Four arc magnets, each 65° wide, 10 mm thick and 54 mm long, are bonded inside a motor shell of 103 mm bore, and in each 25° gap between them a part is needed that holds both neighbours against the shell while the adhesive cures, and stays there for life at up to 100 °C. It slides in along the axis in every gap but the lowest; a 6 mm bolt passes through two of the gaps at 46 mm from the axis, a terminal blocks the top gap from 36 mm behind the magnets' front ends, and in the lowest gap a 2.5 mm dowel stands in from the shell, 17 mm behind those ends, to set the magnets' angle. The dowel reaches 5 mm inward, so there the part is laid over it first and the magnets slide in beside it. An armature of 81.5 mm turns inside, and 4,000 parts are needed a year.

Magnet edges are radial, so a sideways push on both edges of a magnet also drives it outward. A spring channel in each gap gives that push without screws. It's laser-cut from 0.5 mm stainless 301 and formed over a mandrel.

The channel is 19.8 mm wide. At the leg tips the gap is about 19 mm, so each leg is sprung in by 0.4 mm. I estimate 45 N a side, to be tested. The two bends rest on the shell, and the back clears the tie bolt by 1.4 mm. The legs end more than 3 mm from the armature.

A length of 34 mm, flush with the magnets' front ends, stops 2 mm short of the terminal, so one shape serves all four gaps. Its middle falls on the dowel, where the back has a 2.6 mm hole. The legs are ramped 3 x 8 mm at both ends to start between the magnets or, in the lowest gap, to let the magnets start past them.

CAD program (CadQuery, mm):

```python
"""Magnet clip. A channel between two magnets: its bends lie on the shell, and its ramped legs wedge both magnets against the bore.
x runs outward from the motor's axis; z = 0 is the middle of the clip's length, 17 mm behind the magnets' front ends."""

from math import sqrt
import cadquery as cq

SHELL_BORE = 103
CLIP_T, CLIP_BEND, CLIP_W, CLIP_LEG, CLIP_L = 0.5, 2, 19.8, 5.5, 34  # each leg is sprung in 0.4, with about 45 N
CLIP_RAMP, CLIP_HOLE = (3, 8), 2.6  # a dowel in the lowest clip's hole sets the magnets' angle

CLIP_BACK = CLIP_W - 2 * (CLIP_BEND + CLIP_T)
CLIP_TIP = sqrt((SHELL_BORE / 2 - CLIP_BEND - CLIP_T) ** 2 - (CLIP_BACK / 2) ** 2) - CLIP_LEG

inside = (
    cq.Workplane("XY", origin=(CLIP_TIP, 0, 0))
    .box(CLIP_LEG + CLIP_BEND, CLIP_W - 2 * CLIP_T, CLIP_L, centered=(False, True, True))
    .edges("|Z and >X")
    .fillet(CLIP_BEND)
)
ramp = (
    cq.Workplane("XZ")
    .polyline([
        (CLIP_TIP, CLIP_L / 2 - CLIP_RAMP[1]),
        (CLIP_TIP + CLIP_RAMP[0], CLIP_L / 2),
        (CLIP_TIP, CLIP_L / 2),
    ])
    .close()
    .extrude(CLIP_W, both=True)
)
hole = cq.Workplane("YZ", origin=(CLIP_TIP, 0, 0)).circle(CLIP_HOLE / 2).extrude(CLIP_W)

clip = (
    cq.Workplane("XY", origin=(CLIP_TIP, 0, 0))
    .box(CLIP_LEG + CLIP_BEND + CLIP_T, CLIP_W, CLIP_L, centered=(False, True, True))
    .edges("|Z and >X")
    .fillet(CLIP_BEND + CLIP_T)
    .cut(inside)
    .cut(ramp)
    .cut(ramp.mirror("XY"))
    .cut(hole)
)

result = clip
```
